The body of a small three-jaw air gripper is its cylinder block, finger carrier and mount in one; 1,000 are needed a year. Measured from its lower face and axis, each of three stations at 120° takes a 7.9 mm piston at height 19 mm, whose back stops at radius 2.8, with up to 113 N in a knock, and whose seal stays within radius 8.6; a 4 mm wide finger on a knurled 2 × 14 mm pin at height 7, radius 8.7, which reaches in to radius 5 below height 12.5 and to 9.3 above, or 8.9 within the piston's bore, and stops at radius 5 with 62 N; and a 3.6 mm spring at height 2.9, starting at radius 1.6. It hangs in a 10.5 mm hole through a 6 mm bracket, between two 4 mm thick M10 × 1 nuts, and air at up to 8 bar enters through M5 fittings with 8.5 mm washers, from above or from one side.

Three stations and a side inlet want flat faces, so I turn the body from 21 mm hexagon bar in 6061-T6, then mill and bore it at indexed positions. Anodising gives the pistons a hard bore.

The 8 mm bores leave 0.85 mm between neighbours at their floors, which is enough because both sides carry the same pressure. Each 1.5 mm feed hole is drilled through its open bore into the 3 mm gallery.

The 4.2 mm finger slot has two depths: radius 5 around pivot and spring, but only 9.2 beside the bore, which keeps the seal's track whole. A ramp leads the seal in over the slot. The pin hole leaves 0.8 mm of metal to the flat, and a spot face stops the ram that presses the pin.

The 18 mm stem takes nuts and bracket, 14 mm together. The side port sits in a recess 9 mm across, which holds its washer.

CAD program (build123d, mm):

```python
"""Body."""

from math import radians, tan
from build123d import *

JAWS = 3
HEX_AF, HEX_LEN, EDGE = 21, 35, 0.25
STEM_D = 10
STEM_LEN = 18
STEM_CHAMFER = 0.7
RELIEF_D, RELIEF_W = 8.6, 1.6  # thread relief
STEM_TOP = HEX_LEN + STEM_LEN
PORT_D = 5
PORT_CORE = 4.2
PORT_THREAD, PORT_DEPTH, PORT_CHAMFER = 7.1, 8.5, 0.2
SIDE_PORT_Z, RECESS_D, RECESS_DEPTH = 30, 9, 2
GALLERY_D, GALLERY_Z = 3, 20.5
FEED_D, FEED_Z = 1.5, 21.5
DRILL_POINT = 118
BORE_D, BORE_Z, MOUTH_D = 8, 19, 8.6
MOUTH_ANGLE = 30  # folds the seal's lip in
RAMP_D, RAMP_Z, RAMP_DEPTH, RAMP_ROUND = 6.35, 17.8, 2.3, 1.5  # leads the lip over the slot's floor, on that side only
BORE_FLOOR_R = 2.8
SLOT_W = 4.2
SLOT_FLOOR_R, SLOT_END_Z, TAIL_FLOOR_R = 5, 12, 9.2  # shallow beside the bore, to keep the seal's track whole
PIVOT_R, PIVOT_Z = 8.7, 7
PIN_D = 2
PIN_HOLE_D = PIN_D + 0.03  # 0.02 to 0.03 over the pin's shank after anodising
PIN_SPOT_D, PIN_SPOT_AT = 2.7, 6.2  # the ram lands on this spot face, which leaves the pin flush with it
PIN_LEAD_D = 2.38  # ball-milled lead-in
SPRING_Z, POCKET_D, POCKET_FLOOR_R = 2.9, 3.8, 1.6


def point_length(d):
    """Length of a twist drill's point."""
    return d / 2 / tan(radians(DRILL_POINT / 2))


def port_outline(face):
    """Half section of a tapped air port, as (radius, height) from its mouth down."""
    return [(0, face), (PORT_D / 2 + PORT_CHAMFER, face), (PORT_D / 2, face - PORT_CHAMFER), (PORT_D / 2, face - PORT_THREAD),
            (PORT_CORE / 2, face - PORT_THREAD), (PORT_CORE / 2, face - PORT_DEPTH), (0, face - PORT_DEPTH - point_length(PORT_CORE))]


flat = HEX_AF / 2
with BuildPart() as body:
    with BuildSketch() as section:
        RegularPolygon(flat, 6, major_radius=False, rotation=30)
        chamfer(section.vertices(), EDGE)
    extrude(amount=HEX_LEN)
    chamfer(body.edges().filter_by(Plane.XY), EDGE)

    # Stem
    with BuildSketch(Plane.XZ):
        Polygon((0, HEX_LEN), (RELIEF_D / 2, HEX_LEN), (RELIEF_D / 2, HEX_LEN + RELIEF_W), (STEM_D / 2, HEX_LEN + RELIEF_W),
                (STEM_D / 2, STEM_TOP - STEM_CHAMFER), (STEM_D / 2 - STEM_CHAMFER, STEM_TOP), (0, STEM_TOP), align=None)
    revolve(axis=Axis.Z)

    # Top port and central gallery
    with BuildSketch(Plane.XZ):
        Polygon(*port_outline(STEM_TOP), align=None)
        Polygon((0, STEM_TOP), (GALLERY_D / 2, STEM_TOP), (GALLERY_D / 2, GALLERY_Z), (0, GALLERY_Z - point_length(GALLERY_D)), align=None)
    revolve(axis=Axis.Z, mode=Mode.SUBTRACT)

    # Side port in its recess
    with BuildSketch(Plane.YZ.offset(-flat)):
        with Locations((0, SIDE_PORT_Z)):
            Circle(RECESS_D / 2)
    extrude(amount=RECESS_DEPTH, mode=Mode.SUBTRACT)
    with BuildSketch(Plane.XY.offset(SIDE_PORT_Z)):
        Polygon(*[(-along, r) for r, along in port_outline(flat - RECESS_DEPTH)], align=None)
    revolve(axis=Axis((0, 0, SIDE_PORT_Z), (1, 0, 0)), mode=Mode.SUBTRACT)

    for k in range(JAWS):
        radial = Plane.YZ.rotated((0, 0, k * 360 / JAWS))
        across = Plane.XZ.rotated((0, 0, k * 360 / JAWS))

        # Ramp for the seal, where the slot meets the bore
        with BuildSketch(across) as ramp:
            with Locations((flat, RAMP_Z)):
                Rectangle(RAMP_DEPTH, RAMP_D / 2, align=(Align.MAX, Align.MIN))
            fillet(ramp.vertices().group_by(Axis.Y)[-1].sort_by(Axis.X)[0], RAMP_ROUND)
        revolve(axis=Axis((0, 0, RAMP_Z), radial.z_dir), mode=Mode.SUBTRACT)

        # Cylinder bore with its mouth, feed hole and spring pocket
        with Locations(radial.offset(flat)):
            with Locations((0, BORE_Z)):
                CounterSinkHole(BORE_D / 2, MOUTH_D / 2, flat - BORE_FLOOR_R, 2 * MOUTH_ANGLE)
            with Locations((0, FEED_Z)):
                Hole(FEED_D / 2, flat)
            with Locations((0, SPRING_Z)):
                Hole(POCKET_D / 2, flat - POCKET_FLOOR_R)

        # Finger slot, in two depths
        for floor, end in ((TAIL_FLOOR_R, BORE_Z), (SLOT_FLOOR_R, SLOT_END_Z)):
            with BuildSketch(radial.offset(floor)):
                SlotCenterToCenter(2 * end, SLOT_W, rotation=90)
            extrude(amount=flat - floor, mode=Mode.SUBTRACT)

        # Pin seat, with a spot face and a lead-in where the pin enters the slanted face
        with BuildSketch(across):
            with Locations((PIVOT_R, PIVOT_Z)):
                Circle(PIN_HOLE_D / 2)
        extrude(amount=flat, both=True, mode=Mode.SUBTRACT)
        with Locations(across.offset(-PIN_SPOT_AT)), Locations((PIVOT_R, PIVOT_Z)):
            Cylinder(PIN_SPOT_D / 2, flat, align=(Align.CENTER, Align.CENTER, Align.MAX), mode=Mode.SUBTRACT)
            Sphere(PIN_LEAD_D / 2, mode=Mode.SUBTRACT)

result = body.part
```
